Magazines of up to 4 kg slide along lanes on top of a transport robot. This part separates two lanes and gives one of them its floor.

Datum: x = 0 at the middle of the separating wall, with the lane toward −x, which is on the right when facing forward; z = 0 on the rack plate; y = 0 at the front face of a cross bar at the lanes' rear end, forward positive.
- The next wall's near face is at x −79.9. Magazines up to 70 mm wide must pass.
- Rack plate: M3 threads at (−66, 76), (−14, 286), (−66, 496) and (−14, 706).
- The aluminium cross bar spans z 66 to 86; nothing stands above it.
- A front fence begins at y 774.5.
- Nothing may catch a sliding magazine.
- A careless hand pushes the wall's top with 50 N.
- 840 a year.

Wall and floor can be one folded sheet, which leaves no joint at the lane's edge. I use 2.28 mm 5052-H32 aluminium, which folds well at an inside radius equal to its thickness and can be welded to the bar.

The floor is 80.5 mm wide and ends 0.5 mm short of the next wall, which leaves room for powder coating. The wall rises to 85.7 mm, level with the bar, and the piece is 773 mm long.

Four M3 screws hold the floor. Their countersinks are 1.7 mm deep in 2.28 mm of sheet, so the heads lie flush and a magazine slides over them. The rear end is welded to the bar, which ties all the walls together.

At the free front end, 50 N on the wall's top acts 83 mm above the floor. If 80 mm of length carry it, the stress is 4,150 / 69 = 60 MPa, about a third of yield.

CAD program (OpenSCAD, mm):

```openscad
/*
Divider. Its screws lie sunk in its foot, so that a load stands flat and slides freely.

x and z are the brief's. Here y runs rearward from the robot's middle: the bar's face is at y = 236 and the free front end at y = -537,
so the brief's y is 236 - y. LEFT and RIGHT are those of someone who stands before the robot and looks at its front.
*/

$fn = 96;
eps = 0.01;

HEAVY = 6.35;
M = 3;
CLEAR = 3.4;
SUNK_HEAD = 2.24;  // ISO 10642 head, in diameters
DECK_TOP = 1025;
LANE = 81;
RACK_TOP = 1117;
RACK_FRONT = -538;
LANE_END = 236;
RACK_Z = DECK_TOP + HEAVY;
DIVIDER_T = 2.28;
DIVIDER_SCREWS = [-470, -260, -50, 160];
LANE_FLOOR = LANE - 0.5;
FOOT_SCREWS = [14, 31, 66];

LANE_HOLES = [for (k = [0:len(DIVIDER_SCREWS) - 1]) [-FOOT_SCREWS[2 * (k % 2)], DIVIDER_SCREWS[k]]];
foot = LANE_FLOOR;
holes = LANE_HOLES;

function arc(centre, r, from, to, steps = $fn / 4) =
    [for (i = [0:steps]) let (a = from + (to - from) * i / steps) centre + r * [cos(a), sin(a)]];

// The section of a sheet with a foot to the left and a wall that rises at its right end; r is the inside radius.
module bent(left, right, top, t, r) {
    centre = [right - t - r, t + r];
    polygon(concat(
        [[left, 0]],
        arc(centre, r + t, -90, 0),
        [[right, top], [right - t, top]],
        arc(centre, r, 0, -90),
        [[left, t]]
    ));
}

module countersunk(d, sink, depth) {
    rotate_extrude()
        polygon([
            [0, 0.5],
            [sink / 2 + 0.5, 0.5],
            [d / 2, (d - sink) / 2],
            [d / 2, -depth - eps],
            [0, -depth - eps]
        ]);
}

difference() {
    translate([0, LANE_END, 0])
        rotate([90, 0, 0])
            linear_extrude(LANE_END - RACK_FRONT - 1)
                bent(DIVIDER_T / 2 - foot, DIVIDER_T / 2, RACK_TOP - RACK_Z, DIVIDER_T, DIVIDER_T);

    for (p = holes)
        translate([p[0], p[1], DIVIDER_T])
            countersunk(CLEAR, SUNK_HEAD * M, DIVIDER_T);
}
```
